Please design the weighing pan of a laboratory balance. Users set vessels and trays on it, up to 61 N, and the largest tray is 140 x 175 mm. Water and 70% ethanol get spilled on it, and it must lift off by hand.

Datum: the middle of the pan, with z = 0 on top of the pads that carry it.

- Four rubber pads, 14 mm across and rounded to 2 mm at their upper edge, at (±80.3, −90.2) and (±74.7, 90.2). Nothing else locates the pan.
- The pads' carrier lies 3 mm below their tops, and the pan must not sag onto it.
- A fixed surround has its upper edge at z = −7. Its opening is 187 mm wide in front and 174 mm behind, with bowed ends that reach y = ±105.5. Keep at least 1.5 mm of air to it all round, and let drips fall inside it.

We need 4,000 a year.

The pan has to shed spills, stay flat enough under 61 N and find its place on four pads. I draw it from 1 mm stainless 304, which stands water and ethanol and has no seam.

The outline follows the opening: 178 mm wide in front, 165.8 mm behind and 201.4 mm long. That leaves at least 4.1 mm of air at the sides and 4.8 mm at the ends. The skirt makes the pan 9 mm deep, so its edge hangs 1 mm below the surround's upper edge and drips fall inside. The skirt also passes the pads by less than 0.5 mm, which locates the pan without a fastener. It leaves at least 0.4 mm round every pad, and this sets the width behind and the length. With 165 mm behind, only 0.02 mm would be left at the sides of the rear pads, which a drawn skirt cannot hold: some pans would pinch the rubber and not settle by themselves. With a length of 201 mm, all four pads would have only 0.2 mm towards the ends, which the spread of skirt, carrier and pads together can use up.

With its edges stiffened by the skirt, the plate sags about 1.3 mm under 61 N at one point in the middle, by estimate. The carrier is 3 mm away.

The drawn corners have a 4 mm inside radius, four times the sheet. The upper edge is rounded to 3 mm and leaves a flat at least 159.8 mm wide for the tray.

The model, in FreeCAD:

```python
"""Pan. Here z = 0 is its upper face, 1 mm above the tops of the pads."""

import FreeCAD as App
import Part
from FreeCAD import Vector

PAN_H = 9
PAN_T = 1
PAN_EDGE = 3
PAN_FRONT, PAN_REAR, PAN_DEPTH, PAN_BOW, PAN_CORNER = 178, 165.8, 201.4, 2.5, 5  # the skirt clears every pad by at least 0.4


def trapezoid(front, rear, y_front, y_rear, bow_front, bow_rear):
    """An outline with straight sides and bowed ends."""
    a, b = Vector(-front / 2, y_front, 0), Vector(front / 2, y_front, 0)
    c, d = Vector(rear / 2, y_rear, 0), Vector(-rear / 2, y_rear, 0)
    return Part.Face(Part.Wire([
        Part.Arc(a, Vector(0, y_front - bow_front, 0), b).toShape(),
        Part.LineSegment(b, c).toShape(),
        Part.Arc(c, Vector(0, y_rear + bow_rear, 0), d).toShape(),
        Part.LineSegment(d, a).toShape(),
    ]))


def pan_plan(side=0):
    """The pan's outline, grown at the sides and the ends."""
    y = PAN_DEPTH / 2 - PAN_BOW + side
    return trapezoid(PAN_FRONT + 2 * side, PAN_REAR + 2 * side, -y, y, PAN_BOW, PAN_BOW)


def pan_form(inset):
    plan = pan_plan(-inset).translated(Vector(0, 0, -PAN_H))
    form = plan.extrude(Vector(0, 0, PAN_H - inset))
    corners = [e for e in form.Edges if e.BoundBox.ZLength > PAN_H / 2]
    form = form.makeFillet(PAN_CORNER - inset, corners)
    top = [e for e in form.Edges if abs(e.CenterOfMass.z + inset) < 0.01]
    return form.makeFillet(PAN_EDGE - inset, top)


pan = pan_form(0).cut(pan_form(PAN_T))

result = pan
Part.show(result)
```
